- Carries the toothed bronze ring of a worm wheel and turns a machine shaft that passes through it. Datum: the ring's middle plane, on the axis.
- Machine shaft: 18 mm with a 6 mm key, held from -39 to +39 mm.
- Two ball bearings 30 x 55 x 13 mm, their inner sides at -15 and +15 mm.
- Two lip seals for 30 mm run at about -33 and +33 mm.
- The ring is 16 mm wide. Its tooth roots reach down to radius 27.5 mm and need 5 mm of bronze under them.
- Torque 36 Nm either way, 170 N along the axis, and up to 2,000 N across the axis at either end.
- Runs in gear oil; 20,000 a year.

The ring must not slip in either direction, so I let the bronze be poured round the hub and give it something to grip. Six lugs stand 2.2 mm above a 40 mm collar. Each takes 36,000 / 21.1 / 6 = 284 N on about 17.5 mm², or 16 MPa. They are 8 mm long, half the ring's width, so bronze closes over their ends and holds the ring sideways too. Their tips at radius 22.2 mm leave 5.3 mm below the teeth.

Grey iron GJL-300, sand-cast, forms collar and lugs without machining. The rest is turned, the keyway broached right through, and the journals ground to 30.012 mm for a press fit. Shoulders of 36 mm stop the bearings at 15 mm.

Over the keyway's corners 2.8 mm of wall remains. The key stands 2.5 mm out of its shaft and presses with 4,000 N on 2.5 x 78 mm, about 21 MPa. Side pull bends the journal by 2,000 x 17.5 Nmm, about 17 MPa with the keyway cut away.

The part in build123d (millimetres):

```python
"""Wheel hub."""

from math import cos, radians, sin
from build123d import *

BORE_CHAMFER = 0.8


def polar(r, angle):
    return r * cos(radians(angle)), r * sin(radians(angle))


RIM_W = 16
B6203, B6005, B6006, B6202 = (17, 40, 12), (25, 47, 12), (30, 55, 13), (15, 35, 11)
SEAT_X = 28
HUB_X = 39
R15, R17, R25, R30 = ((b[0] + 0.012) / 2 for b in (B6202, B6203, B6005, B6006))  # bearing seats, k6
HUB = [(14.3, HUB_X), (R30, HUB_X - 1.5), (R30, SEAT_X - B6006[2]), (18, SEAT_X - B6006[2]), (18, RIM_W / 2)]
BORE_R = 9
HUB_KEY_W = 6.05
HUB_KEY_TO = 11.8
COLLAR_R, HUB_LUGS = 20, [polar(18.7, a + 30) for a in range(0, 360, 60)]


def turned(profile, mode=Mode.ADD, plane=Plane.XZ, closed=False):
    """Revolves (radius, length) or (radius, length, blend) points about the plane's y; an open profile is closed along the axis."""
    with BuildSketch(plane) as section:
        Polygon(*[p[:2] for p in profile], *([] if closed else [(0, profile[-1][1]), (0, profile[0][1])]))
        for r, length, blend in (p for p in profile if len(p) == 3):
            fillet(section.vertices().sort_by_distance((r, length))[0], blend)
    return revolve(section.sketch, Axis(plane.origin, plane.y_dir), mode=mode)


def hub_collar():
    """The lugged collar of the hub, round which the bronze is poured."""
    with BuildPart() as collar:
        turned([(COLLAR_R - 0.3, -RIM_W / 2), (COLLAR_R, 0), (COLLAR_R - 0.3, RIM_W / 2)])
        with BuildSketch():
            with Locations(*HUB_LUGS):
                Circle(3.5)
        extrude(amount=RIM_W / 4, both=True, taper=3)
    return collar.part


with BuildPart() as hub:
    turned(HUB + [(r, -z) for r, z in reversed(HUB)])
    add(hub_collar())
    Hole(BORE_R)
    chamfer(hub.edges(Select.LAST).filter_by(GeomType.CIRCLE), BORE_CHAMFER)
    Box(HUB_KEY_TO, HUB_KEY_W, 2 * HUB_X, align=(Align.MIN, Align.CENTER, Align.CENTER), mode=Mode.SUBTRACT)

result = hub.part
```
